We need the wall that pallets are pushed against, in the welded steel base of a palletizing cell. Measure from the floor and the base's centre line.

It closes the space under a deck whose underside is 130 mm up, over the deck's full width of 1,400 mm. Two side walls, outer faces 360 mm from the centre, butt on its front. Two end walls, outer faces 700 mm out, butt on its back. All are welded to it.

Two threaded sensors, M18 × 1 and 45 mm long, look forward through it at 410 mm to each side, 60 mm up. They must not stand out in front, where pallets touch. Two cable tubes, 25 mm outside, cross it at 262 and 308 mm to one side, 107 mm up, and are welded in. Trucks knock pallets against it daily. 300 a year.

Everything around this wall is welded steel, so it is S235 plate, laser-cut to 1,400 × 130 mm. It stays flat: a bend would only get in the way of the walls that butt on both faces.

I make it 10 mm thick. That gives a stout face for the pallets, and nine turns of thread for each M18 × 1 sensor. The sensors screw straight into the wall and can be set with their noses just behind its front, so they need no brackets that a pallet could bend.

The tube holes are 26 mm, because 25.1 mm would be too tight. A laser-cut hole in 10 mm plate can come out 0.2 mm small and a tube 0.1 mm large, which would leave the tube 0.2 mm bigger than its hole. At 26 mm such a tube still slides through with 0.7 mm to spare, and the usual gap of about 0.5 mm all round is small enough to weld. With the tubes' centres 107 mm up, 10 mm of plate remains above the holes, and the deck closes that edge.

The model, in build123d:

```python
"""Wing wall, drawn lying flat: x runs across the base from its centre line, y up from the floor, and z from the wall's front to its back."""

import math
from build123d import *

def grid(dx, dy, x=0, y=0):
    """The corners of a rectangle, or the ends of a line if a side is 0."""
    return tuple(dict.fromkeys((x + i * dx / 2, y + j * dy / 2) for i in (-1, 1) for j in (-1, 1)))


CENTRE = ((0, 0),)
BASE_W = 720
BASE_H = 150
WING_W = 1400
DECK_T, WALL_T = 20, 10
WALL_H = BASE_H - DECK_T
CONDUITS = {"mains": 262, "signals": 308}
CONDUIT_Z = 107
CONDUIT_D = 25
PALLET_EYES = grid(BASE_W + 100, 0, 0, 60)  # on the corner block of an EN 13698 pallet


def outline(points):
    """A sketch through the corners (x, y) or (x, y, radius)."""
    turn = sum(a[0] * b[1] - a[1] * b[0] for a, b in zip(points, [*points[1:], points[0]]))
    with BuildSketch() as sketch:
        Polygon(*[p[:2] for p in (points if turn > 0 else points[::-1])], align=None)
        for p in points:
            if len(p) > 2 and p[2] > 0:
                fillet(sketch.vertices().sort_by_distance((*p[:2], 0))[0], p[2])
    return sketch.sketch


def pad(sketch, z0, z1, plane=Plane.XY, mode=Mode.ADD, taper=0):
    extrude(plane.offset(z0) * sketch, abs(z1 - z0), dir=plane.z_dir * math.copysign(1, z1 - z0), taper=taper, mode=mode)


def prism(points, z0, z1, plane=Plane.XY, mode=Mode.ADD):
    pad(outline(points), z0, z1, plane, mode)


def block(x0, x1, y0, y1, z0, z1, r=0, mode=Mode.ADD):
    prism([(x0, y0, r), (x1, y0, r), (x1, y1, r), (x0, y1, r)], z0, z1, mode=mode)


def boss(d, z0, z1, at=CENTRE, plane=Plane.XY, mode=Mode.ADD):
    with BuildSketch() as sketch:
        with Locations(*at):
            Circle(d / 2)
    pad(sketch.sketch, z0, z1, plane, mode)


def bore(d, z0, z1, at=CENTRE, plane=Plane.XY):
    boss(d, z0, z1, at, plane, Mode.SUBTRACT)


def make_cross_wall(length, *holes):
    """Holes are (diameter, places)."""
    with BuildPart() as part:
        block(-length / 2, length / 2, 0, WALL_H, 0, WALL_T)
        for d, places in holes:
            bore(d, 0, WALL_T, places)
    return part.part


def conduit_holes():
    return CONDUIT_D + 1, [(y, CONDUIT_Z) for y in CONDUITS.values()]  # the tubes slide through holes as the laser leaves them


result = make_cross_wall(WING_W, conduit_holes(), (18, PALLET_EYES))
```
